When a spraying drone is packed, its left front arm lies in a snap clip beside the body. This bracket carries the clip.
- Datum: the upper of two M5 screws in the side of a rail. The lower one is 8 mm aft and 53 below.
- A battery guide offers a third screw point, for a 4.8 mm tapping screw, 122 mm forward and 139 above, flush with the rail's side.
- The clip's foot, 22 x 24 mm, sits 36 forward and 155 above, on a face 20.5 mm out from the rail's side. One 4.8 mm tapping screw holds it.
- A 1 g sideways jolt on the truck pulls the clip outward with about 150 N.
- It lives outdoors, in sun and crop chemicals. 20,000 a year are needed.

Three fixing points and one clip at the upper corner suggest a cranked arm: a post up from the rail, then a short beam forward to the battery guide. The clip sits where the two meet, only 13 mm from the post's line, while the guide's screw is 100 mm from it. As a point of support that one screw takes just 13/100 of the pull. The beam mainly keeps the post from twisting, so I reckon with a lone post 155 mm high: 150 N x 155 mm = 23 N m. The channel described below has a section modulus of about 490 mm3 at the rim's edges, which gives 48 MPa. Moist nylon with 30% glass breaks at about 100 MPa at room temperature, but at about 70 MPa once the sun has heated it to 70 °C. So the post holds with a factor of two when cool and about 1.5 when hot.

I mould it in glass-filled nylon. A solid bar 20.5 mm deep would sink and warp, so it is a channel, about 22 mm wide, open toward the rail. The outer face is 3 mm thick and the rim walls 2.6 mm. The rim gives the bending stiffness.

At each screw a 10.5 mm boss runs the full depth, so the long screws press on solid plastic and not on the hollow face. The clip's boss has a smaller cored hole, about 4 mm, in which its tapping screw cuts a thread. All of it draws in one direction.

CAD program (FreeCAD, mm):

```python
"""Left arm rest."""

from math import atan2, copysign, cos, radians, sin, tan

import FreeCAD as App
import Part
from FreeCAD import Vector

DRAFT = 1
FINE_DRAFT = 0.6
FRONT_X = -350
FRONT_Z = 590
FRONT_LEAN = 12
FRONT_JOINT_Y = 257
FRONT_SWEEP = 63
RAIL_Y = 215
RAIL_Z = 478
RAIL_SLOPE = 18
RAIL_W = 30
RAIL_ROW = 24
RAIL_OUT = RAIL_Y + RAIL_W / 2
HINGE = (13, 46)
CLIP_REACH = 85
REST_X = -120
REST_Z = 642
REST_W = 22
REST_CLIP_X = -34
Z = Vector(0, 0, 1)


def corner_turns(corners):
    """For each corner: the ways in and out, and the angle turned, positive where it is convex; then the outline's hand."""
    spots = [Vector(c[0], c[1], 0) for c in corners]
    hand = copysign(1, sum(a.cross(b).z for a, b in zip(spots, spots[1:] + spots[:1])))
    ways = [(b - a).normalize() for a, b in zip(spots[-1:] + spots, spots + spots[:1])]
    return [(a, b, hand * atan2(a.cross(b).z, a.dot(b)), hand) for a, b in zip(ways, ways[1:])]


def moved_in(corners, inset):
    moved = []
    for (x, y, r), (a, b, turn, hand) in zip(corners, corner_turns(corners)):
        tip = Vector(x, y, 0) + Z.cross(a + b) * (hand * inset / (1 + a.dot(b)))
        moved.append((tip.x, tip.y, max(r - inset * copysign(1, turn), 0.3)))
    return moved


def outline(corners, z=0, inset=0):
    """A closed wire through corners (x, y, radius), moved inward by inset."""
    arcs, edges = [], []
    for (x, y, r), (a, b, turn, _) in zip(moved_in(corners, inset), corner_turns(corners)):
        tip, reach = Vector(x, y, z), r * tan(abs(turn) / 2)
        middle = tip + (b - a).normalize() * (r / cos(turn / 2) - r)
        arcs.append((tip - a * reach, middle, tip + b * reach))
    for (start, middle, end), after in zip(arcs, arcs[1:] + arcs[:1]):
        edges.append(Part.Arc(start, middle, end).toShape())
        edges.append(Part.LineSegment(end, after[0]).toShape())
    return Part.Wire(edges)


def drafted(corners, z0, z1, inset=0, draft=DRAFT):
    """A prism that narrows from z0 toward z1."""
    far_inset = inset + abs(z1 - z0) * tan(radians(draft))
    return Part.makeLoft([outline(corners, z0, inset), outline(corners, z1, far_inset)], True, True)


def peg(d, z0, z1, x=0, y=0, draft=DRAFT):
    """A boss or core pin, d across at z0, that narrows toward z1."""
    height = abs(z1 - z0)
    return Part.makeCone(d / 2, d / 2 - height * tan(radians(draft)), height,
                         Vector(x, y, z0), Vector(0, 0, copysign(1, z1 - z0)))


def folded_arm(x):
    """Where the folded right arm's axis passes x."""
    sweep = radians(FRONT_SWEEP)
    hinge_y = FRONT_JOINT_Y + HINGE[0] * sin(sweep) + HINGE[1] * cos(sweep)
    return Vector(x, hinge_y + HINGE[1], FRONT_Z + (x - FRONT_X) * tan(radians(FRONT_LEAN)))


def on_rail(x, up):
    """x and z of the place on the rail's side, up from its axis, that lies at x."""
    slope = radians(RAIL_SLOPE)
    return x, RAIL_Z - x * tan(slope) + up / cos(slope)


REST_BOLTS = [on_rail(2, RAIL_ROW), on_rail(10, -RAIL_ROW)]


def rest_outline():
    (x0, z0), (x1, z1) = REST_BOLTS
    half, clip = REST_W / 2, folded_arm(REST_CLIP_X)

    def post(z, k, r):
        return x0 + (x1 - x0) * (z - z0) / (z1 - z0) + k * half, z, r

    return [(REST_X - half, REST_Z + half, 9), (REST_X - half, REST_Z - half, 9), post(REST_Z - half, -1, 14), post(z1 - half, -1, 8), post(z1 - half, 1, 8),
            post(clip.z + half, 1, 12), (clip.x - 12, clip.z + half, 12), (clip.x - 45, REST_Z + half, 20)]


def rest_face():
    return folded_arm(REST_CLIP_X).y - CLIP_REACH


def make_left_arm_rest():
    """A cranked channel from the rail to the battery guide.

    +x is aft, -y outward and z up. The brief's datum, the upper rail screw, meets the rail's side at (2, -230, 502.6).
    """
    clip, face = folded_arm(REST_CLIP_X), rest_face()
    bosses = [(x, z, 5.5) for x, z in REST_BOLTS] + [(REST_X, REST_Z, 5.5), (clip.x, clip.z, 3.8)]
    rest = drafted(rest_outline(), RAIL_OUT, face)
    rest = rest.cut(drafted(rest_outline(), RAIL_OUT, face - 3, 2.6))
    rest = rest.multiFuse([peg(10.5, face - 1, RAIL_OUT, x, z) for x, z, _ in bosses]).removeSplitter()
    for x, z, d in bosses:
        rest = rest.cut(peg(d + 0.3, RAIL_OUT, face, x, z, FINE_DRAFT))
    # an outline in x and z; its depth runs toward -y
    side_view = App.Placement(Vector(0, 0, 0), App.Rotation(Vector(1, 0, 0), 90))
    return rest.removeSplitter().transformed(side_view.toMatrix())


result = make_left_arm_rest()
Part.show(result)
```
